A 3.7 kg battery is strapped on a drone's deck. One of these parts at each end keeps it from sliding lengthwise and guides it as it is lowered in by hand. 200 a year.

Datum: on the deck, midway between two M3 threaded standoffs 80 mm apart under it.

- The pack's flat end stands 5 mm ahead of the screw line. Its underside is 5 mm above the deck. The end is flat for at least 40 mm to each side of the middle.
- Play at each end: 1 to 2 mm.
- If the aircraft is carried on end, the pack's 36 N rests on one stop.
- A battery connector, 24 mm wide, begins 7 mm behind the screw line.
- The pack's case is plastic and must not be scored.

The load is only 36 N, so a printed ASA bar is enough, and it is kind to the pack's case.

The face stands 3.5 mm ahead of the screws, which leaves 1.5 mm of play. The back is 4 mm behind them, 3 mm clear of the connector. Two horns, each 15 mm wide, rise to 18 mm above the deck. Their upper 7 mm slope back by 2.5 mm, so the pack finds its place as it comes down. Below the slope, from 5 to 11 mm above the deck, the upright face meets the pack.

The ears at the screws are 10 mm high. Between the horns the bar drops to 5 mm.

It is printed lying on its back. The push on the horns then bends them along the layers and does not peel one layer from the next.

The part in CadQuery (millimetres):

```python
"""Battery stop. Two horns lead the pack in and hold it lengthwise. Origin between its screws; +y faces the pack."""

import cadquery as cq

ARM_Z = 483  # height of the arms' axes
CLEAR = {2: 2.4, 2.5: 2.9, 3: 3.4, 4: 4.5}
ROOT_H = 30
PLATE_T = 2
UPPER_Z = ARM_Z + ROOT_H / 2
DECK_Z = UPPER_Z + PLATE_T
POST_X, END_POST_Y = 40, (-114, 110)
BATTERY_PAD_T = 5
BATTERY_Z = DECK_Z + BATTERY_PAD_T
BATTERY = [(BATTERY_Z, 60, 53, -109, 105), (528, 60, 53, -109, 105), (583, 41, 39, -92, 94)]
BATTERY_PLAY, STOP_BACK, STOP_EAR, STOP_H, STOP_HORN, STOP_LEAD = 1.5, 4, 10, 18, (20, 35), (2.5, 7)  # play at each end of the pack


def both_sides(half):
    return [*half, *[(-x, z) for x, z in reversed(half)]]


face, (near, far), (lead, lead_h), end = BATTERY[0][3] - END_POST_Y[0] - BATTERY_PLAY, STOP_HORN, STOP_LEAD, POST_X + 4.5

bar = (
    cq.Workplane("XZ", origin=(0, face, 0))
    .polyline(both_sides([(end, 0), (end, STOP_EAR), (far, STOP_EAR), (far, STOP_H), (near, STOP_H), (near - 6, STOP_EAR / 2)]))
    .close()
    .extrude(face + STOP_BACK)
)
bar = bar.edges("|Y").filter(lambda e: abs(e.Center().x) < near - 5).fillet(3)
bar = bar.edges("|Y").edges(">Z").fillet(2)
bar = bar.edges("|Y").edges(">X or <X").edges(">Z").fillet(1)

lead_in = (
    cq.Workplane("YZ")
    .polyline([(face, STOP_H - lead_h), (face, STOP_H), (face - lead, STOP_H)])
    .close()
    .extrude(end, both=True)
)
screws = cq.Workplane("XY").pushPoints([(POST_X, 0), (-POST_X, 0)]).circle(CLEAR[3] / 2).extrude(STOP_EAR)

result = bar.cut(lead_in).cut(screws)
```
